On each side of a small rover this piece carries the swinging arm that holds three wheels. Taking the arm's axis on the frame's outer face as origin (x along, y up, z out, mm), the frame offers screw places at (±12, −18.5) and (0, 18.5) and an opening from y −14.5 to 13.5, 6 deep, through which six 1.3 leads must also pass below the axis; the arm's inner face turns at z 5.5, clamped to an axle with a flange 14 across and 1 thick, then a 7.95 journal with 9.2 between flange and clip. A 3 x 10 steel pin at (0, 10) must reach 2.5 into the arm's 3.2 deep pocket to stop its swing and must never fall out, the wheels push up with 25 N at z 53, the soil is dry, and four are needed a year.

The wheels' overhang governs: 25 N x 53 mm = 1.3 N m tries to cock the axle. That calls for a long bore, but there is only 4.5 mm between the frame and the axle's flange, and the plate fills 4.4 mm of it. I add a hub that reaches 4.6 mm into the frame's opening, which makes the bore 9 mm long. Between its chamfers 8.2 mm bear, and the edge pressure is 6M/dl² = 15 MPa, which solid PLA carries.

The hub ends 4.6 mm above the lower rail and leaves that way for the leads.

The load pulls the lower edge off the frame with about 1.3 N m / 37 mm = 35 N, which the two feet share. All three screws are countersunk to clear the arm.

It prints solid on its outer face, hub up, and the bore is reamed to 8 mm. The pin's hole is blind, 6.4 mm deep. With 0.7 mm between the pin and the pocket's floor, the pin stays captive even if its press fit relaxes.

The part in FreeCAD (millimetres):

```python
"""Pivot bracket."""

import math

import FreeCAD as App
import Part
from FreeCAD import Vector

DOWN = Vector(0, 0, -1)
M3_CLEAR = 3.4
LEAD_IN = 0.4
GRIP = 0.03  # interference of plugs and push fits
SLIP = 0.2  # between printed pieces that are screwed together
BOTTOM, TOP = -24.5, 23.5
RAIL = 10
RIB_TOP = BOTTOM + RAIL
RAIL_Z = TOP - RAIL / 2
SIDE_SCREW_Z = -18.5
BRACKET_T, BRACKET_R, BRACKET_HUB_R, FOOT_X = 4.4, 4.5, 11, 12
AXLE_BORE = 8
BEARING_L = 9
AXLE_PLAY = 0.2
HUB_W, HUB_R, LEAD_WAY = 15, 4, 4.6  # the bracket's hub in the window, and the way for the motor leads under it
FLANGE_T = 1
STOP_R = 10
STOP_W = 3
STOP_REACH = 2.5
STOP_PIN_L = 10
STAND_OFF = FLANGE_T + AXLE_PLAY / 2
STOP_SEAT = STOP_PIN_L - STAND_OFF - STOP_REACH  # a blind hole: the pin is captive between its end and the rocker's pocket


def leg(x, y):
    """A leg of the plate from the axle to a round end at this place."""
    length, r = math.hypot(x, y), BRACKET_R
    a, b = Vector(0, -r, 0), Vector(length, -r, 0)
    c, d = Vector(length, r, 0), Vector(0, r, 0)
    outline = Part.Wire([
        Part.LineSegment(a, b).toShape(),
        Part.Arc(b, Vector(length + r, 0, 0), c).toShape(),
        Part.LineSegment(c, d).toShape(),
        Part.LineSegment(d, a).toShape(),
    ])
    solid = Part.Face(outline).extrude(Vector(0, 0, BRACKET_T))
    solid.rotate(Vector(0, 0, 0), Vector(0, 0, 1), math.degrees(math.atan2(y, x)))
    return solid


def bore(d, thickness, z=0):
    """A through bore with a lead-in at both mouths."""
    r = d / 2
    return [
        Part.makeCylinder(r, thickness, Vector(0, 0, z)),
        Part.makeCone(r + LEAD_IN, r, LEAD_IN, Vector(0, 0, z)),
        Part.makeCone(r, r + LEAD_IN, LEAD_IN, Vector(0, 0, z + thickness - LEAD_IN)),
    ]


def countersunk(d, head_d, places):
    """Screw holes through the plate with 90 degree countersinks."""
    tools = []
    for x, y in places:
        at = Vector(x, y, BRACKET_T)
        tools.append(Part.makeCylinder(d / 2, BRACKET_T, at, DOWN))
        tools.append(Part.makeCone(head_d / 2, d / 2, (head_d - d) / 2, at, DOWN))
    return tools


feet = [(k * FOOT_X, SIDE_SCREW_Z) for k in (-1, 1)]
hub_low, hub_high, hub_end = RIB_TOP + LEAD_WAY, TOP - RAIL - SLIP, BRACKET_T - BEARING_L
seat_r = (STOP_W - GRIP) / 2

# upper leg
low_x = BRACKET_HUB_R - 0.5
high_x = low_x - RAIL_Z / math.tan(math.radians(72))
upper_leg = Part.Face(Part.makePolygon([
    Vector(-low_x, 0, 0),
    Vector(low_x, 0, 0),
    Vector(high_x, RAIL_Z, 0),
    Vector(-high_x, RAIL_Z, 0),
    Vector(-low_x, 0, 0),
])).extrude(Vector(0, 0, BRACKET_T))

plate = Part.makeCylinder(BRACKET_HUB_R, BRACKET_T)
plate = plate.multiFuse([upper_leg] + [leg(x, y) for x, y in (*feet, (0, RAIL_Z))]).removeSplitter()

# hub
hub = Part.makeBox(HUB_W, hub_high - hub_low, -hub_end, Vector(-HUB_W / 2, hub_low, hub_end))
hub = hub.makeFillet(HUB_R, [e for e in hub.Edges if e.BoundBox.ZLength > 1])
bracket = plate.fuse(hub).removeSplitter()

tools = countersunk(M3_CLEAR, 6, feet)
tools += countersunk(M3_CLEAR, 6.8, [(0, RAIL_Z)])
tools += bore(AXLE_BORE, BEARING_L, z=hub_end)
tools.append(Part.makeCylinder(seat_r, STOP_SEAT, Vector(0, STOP_R, BRACKET_T), DOWN))
# the drill's point
tools.append(Part.makeCone(seat_r, 0, seat_r / math.tan(math.radians(59)), Vector(0, STOP_R, BRACKET_T - STOP_SEAT), DOWN))
for tool in tools:
    bracket = bracket.cut(tool)

result = bracket.removeSplitter()
Part.show(result)
```
